This is the base of an outdoor charger's lamp head: it sheds rain clear of the 251 x 351 mm column, above a door that reaches 1,260 mm, and squeezes a 3 mm sponge ring on the rim of the column's top plate, at 1,296 mm, to 2 mm. On its deck at 1,305 mm stand a gasketed lens, 252 x 352 mm outside (ends of radius 176, sides 588.5, corners 28.5) with a 3 mm wall, and louvres on four M5 rods at (±64, ±116) from the axis, whose 2.5 mm nuts lie between this part and the plate; below it are screw heads up to 5 mm high at (±102.5, ±133.5), (±81.2, ±115.2) and (104, 99), an aerial 48 mm across and 16 mm high at (0, -30), and a lamp lead at (0, 34). A 1 kN shove 144 mm above the plate presses two rod points with 0.56 kN each (144 N m / 128 mm / 2), at -25 to +40 °C; 1,500 a year.

Skirt, deck and sealing rib come out of one mould, in ASA, which stands sunlight. Walls are 3 mm.

- **Skirt:** it hangs to 1,268 mm, 28 mm below the plate's top and 8 mm above the door, and its lower edge stands 5 mm clear of the column, so rain drips off outside. It leans in 2.5 mm, for the mould.
- **Seal below:** a rib under the deck presses the sponge, and turns inward round the corner screws, whose heads are in its way.
- **Bosses:** they stand on the rods' nuts and so hold the rib 2 mm above the plate. The nuts are chamfered, and their faces may be only 6.9 mm across; round a 5.9 mm hole that leaves 10 mm², and 0.56 kN on it is 56 MPa, while ASA yields at about 45. So an M5 washer, 10 mm across and 1 mm thick, lies between each boss and its nut; the head's parts list needs four, in stainless steel. The bosses end 3.5 mm above the plate to make room for it. The rib that runs out from each boss ends level with it, as the washer would stand on a rib that came down to 3 mm like the others. Even if the washer spreads the load only to 8.9 mm across, that is 35 mm² and 16 MPa, and the sealing rib stays at 2 mm.
- **Seal above:** a dam 5 mm high inside the lens stops water that wind drives under it.
- **Window:** the deck's underside is only 6 mm above the plate, so a 70 x 140 mm opening lets aerial and lead through. Ribs stiffen the deck round it.

CAD program (FreeCAD, mm):

```python
"""Collar. z = 0 is the deck that the lens stands on. The nuts under its bosses, with a washer on each, close the head and stand on the top plate."""

import FreeCAD as App
import Part
from FreeCAD import Vector
from math import copysign, radians, sqrt, tan

WIDTH = 375
DEPTH = 275
SIDE_R, CORNER_R, LEAST_CORNER_R = 600, 40, 10
WALL = 3  # of the large mouldings
INSIDE_R = 1.5
DRAFT = 0.6
POST_INSET = 12
POST_TOP = 1290
PORTS = [(102.5, 133.5), (81.2, 115.2)]  # screw ports, tapped M6 at both ends
GASKET_FITTED = 2
TOP_T = 6  # it carries the upper door pivot
TOP_Z = POST_TOP + TOP_T
COLLAR_Z, COLLAR_TOP, COLLAR_INSETS, COLLAR_EDGE_R = 1268, 1305, (4, 6.5), 3.5
UPSTAND_INSETS, UPSTAND_H = (15.6, 17.6), 5
COLLAR_RIB_INSETS, COLLAR_RIBS_Y, COLLAR_RIB_END, COLLAR_RIB_L, COLLAR_ROOT_R = (13, 14.8), (-45, 0, 45), 116, 38, 0.5
COLLAR_WINDOW, COLLAR_SPINE_END = (70, 140), 166
LENS_INSETS = (11.5, 14)
ROD_PITCH = (128, 232)
RIB_T = 1.6
BUTTON_HEAD = {5: (9.5, 2.75, 3), 6: (10.5, 3.3, 4)}  # across, high, key
THIN_NUT = (8, 2.5)
WASHER = {5: (10, 5.3, 1)}  # across, bore, thick


def corners(pitch, at=(0, 0)):
    return [(at[0] + i * pitch[0] / 2, at[1] + k * pitch[1] / 2) for k in (-1, 1) for i in (-1, 1)]


def lean(length, draft=DRAFT):
    """How far a drafted wall of that length leans."""
    return abs(length) * tan(radians(draft))


POST_SCREWS = [(i * x, k * y) for i in (1, -1) for k in (1, -1) for x, y in PORTS]


def plan(inset, z=0):
    """The pedestal's outline, set in by inset, at height z."""
    end, side, corner = WIDTH / 2 - inset, SIDE_R - inset, max(CORNER_R - inset, LEAST_CORNER_R)
    far = Vector(DEPTH / 2 - SIDE_R, 0, 0)  # centre of the side arc
    x = ((side - corner) ** 2 - (end - corner) ** 2 - far.x ** 2) / (-2 * far.x)
    centre = Vector(x, sqrt((end - corner) ** 2 - x ** 2), 0)
    a = far + (centre - far).normalize() * side
    b = Vector(centre).normalize() * end
    m = centre + (a + b - centre * 2).normalize() * corner  # middle of the corner arc
    s = far.x + side
    points = [
        (a.x, -a.y), (s, 0), (a.x, a.y), (m.x, m.y),
        (b.x, b.y), (0, end), (-b.x, b.y), (-m.x, m.y),
        (-a.x, a.y), (-s, 0), (-a.x, -a.y), (-m.x, -m.y),
        (-b.x, -b.y), (0, -end), (b.x, -b.y), (m.x, -m.y),
    ]
    points = [Vector(px, py, z) for px, py in points]
    points.append(points[0])
    return Part.Wire([Part.Arc(*points[i:i + 3]).toShape() for i in range(0, 16, 2)])


def tiers(*levels):
    """A solid through the plan at each (inset, z)."""
    return Part.makeLoft([plan(*level) for level in levels], True, True)


def pegs(points, d, root, tip):
    """Drafted round pegs, for bosses and cored holes: d across at z = tip, wider at z = root."""
    axis = Vector(0, 0, 1 if tip > root else -1)
    return [Part.makeCone(d / 2 + lean(tip - root), d / 2, abs(tip - root), Vector(x, y, root), axis) for x, y in points]


def rib(start, end, t, root, tip, draft=DRAFT):
    """A drafted rib between two points: t thick at z = tip, thicker at z = root."""
    start, end = Vector(start[0], start[1], 0), Vector(end[0], end[1], 0)
    along = (end - start).normalize()
    across = Vector(-along.y, along.x, 0)
    slope = lean(tip - root, draft)
    sections = []
    for z, inset in ((root, 0), (tip, slope)):
        p = start + along * inset + Vector(0, 0, z)
        q = end - along * inset + Vector(0, 0, z)
        half = across * (t / 2 + slope - inset)
        sections.append(Part.makePolygon([p - half, q - half, q + half, p + half, p - half]))
    return Part.makeLoft(sections, True, True)


def edges_at(shape, *heights):
    """Its edges that lie level at one of those heights."""
    found = []
    for edge in shape.Edges:
        levels = [v.Point.z for v in edge.Vertexes] + [edge.CenterOfMass.z]
        if any(all(abs(level - z) < 0.01 for level in levels) for z in heights):
            found.append(edge)
    return found


def slot(p, q, width):
    """A flat slot between two end centres."""
    along = (q - p).normalize() * (width / 2)
    across = Vector(-along.y, along.x, 0)
    return Part.Face(Part.Wire([
        Part.LineSegment(p - across, q - across).toShape(),
        Part.Arc(q - across, q + along, q + across).toShape(),
        Part.LineSegment(q + across, p + across).toShape(),
        Part.Arc(p + across, p - along, p - across).toShape(),
    ]))


def sealing_line(inset, z=0):
    """The plan, led round the inside of the posts' outer screws."""
    width = BUTTON_HEAD[6][0] + 1 + 2 * (inset - POST_INSET)
    slots = [slot(Vector(x, y, z), Vector(1.2 * x, 1.2 * y, z), width) for x, y in POST_SCREWS[::2]]
    return Part.Face(plan(inset, z)).cut(slots).Faces[0].OuterWire


low, high = COLLAR_INSETS
rim, seat = COLLAR_Z - COLLAR_TOP, TOP_Z + THIN_NUT[1] + WASHER[5][2] - COLLAR_TOP
press, rods = TOP_Z + GASKET_FITTED - COLLAR_TOP, corners(ROD_PITCH)

deck = Part.Face(plan(LENS_INSETS[0])).extrude(Vector(0, 0, -WALL))
for dam, seal, k in zip(UPSTAND_INSETS, COLLAR_RIB_INSETS, (1, -1)):  # a dam inside the lens, and a rib that presses the top gasket
    upstand = tiers((dam, 0), (dam + k * lean(UPSTAND_H, 2), UPSTAND_H))
    presser = Part.makeLoft([sealing_line(seal, -WALL), sealing_line(seal + k * lean(press + WALL, 2), press)], True, True)
    deck = deck.fuse([upstand, presser]) if k > 0 else deck.cut([upstand, presser])
ribs = [rib((k * (COLLAR_WINDOW[0] / 2 + WALL), y), (k * COLLAR_RIB_END, y), RIB_T, -WALL, press + 1) for k in (-1, 1) for y in COLLAR_RIBS_Y]
ribs += [rib((0, k * (COLLAR_WINDOW[1] / 2 + WALL)), (0, k * COLLAR_SPINE_END), RIB_T, -WALL, press + 1) for k in (-1, 1)]
ribs += [rib((x, y), (x, y + copysign(COLLAR_RIB_L, y)), RIB_T, -WALL, seat) for x, y in rods]  # level with the bosses, clear of their washers
deck = deck.fuse(ribs + pegs(rods, 10, -WALL, seat))
# the roots are all the level edges there but the deck's own outline
outline = Part.makeCompound([plan(LENS_INSETS[0], z) for z in (-WALL, 0)])
roots = [edge for edge in edges_at(deck, -WALL, 0) if edge.distToShape(outline)[0] > 1]
deck = deck.makeFillet(COLLAR_ROOT_R, roots)

collar = tiers((low, rim), (high, 0))
collar = collar.makeFillet(COLLAR_EDGE_R, edges_at(collar, 0))
collar = collar.cut(tiers((low + WALL, rim), (high + WALL - 0.2, -WALL)))
collar = collar.makeFillet(INSIDE_R, edges_at(collar, -WALL))
collar = collar.fuse(deck)
window = Part.makeBox(COLLAR_WINDOW[0], COLLAR_WINDOW[1], WALL, Vector(-COLLAR_WINDOW[0] / 2, -COLLAR_WINDOW[1] / 2, -WALL))
window = window.makeFillet(20, [edge for edge in window.Edges if abs(edge.Length - WALL) < 0.01])
collar = collar.cut(pegs(rods, 5.8, seat, 0) + [window])

result = collar.removeSplitter()
Part.show(result)
```
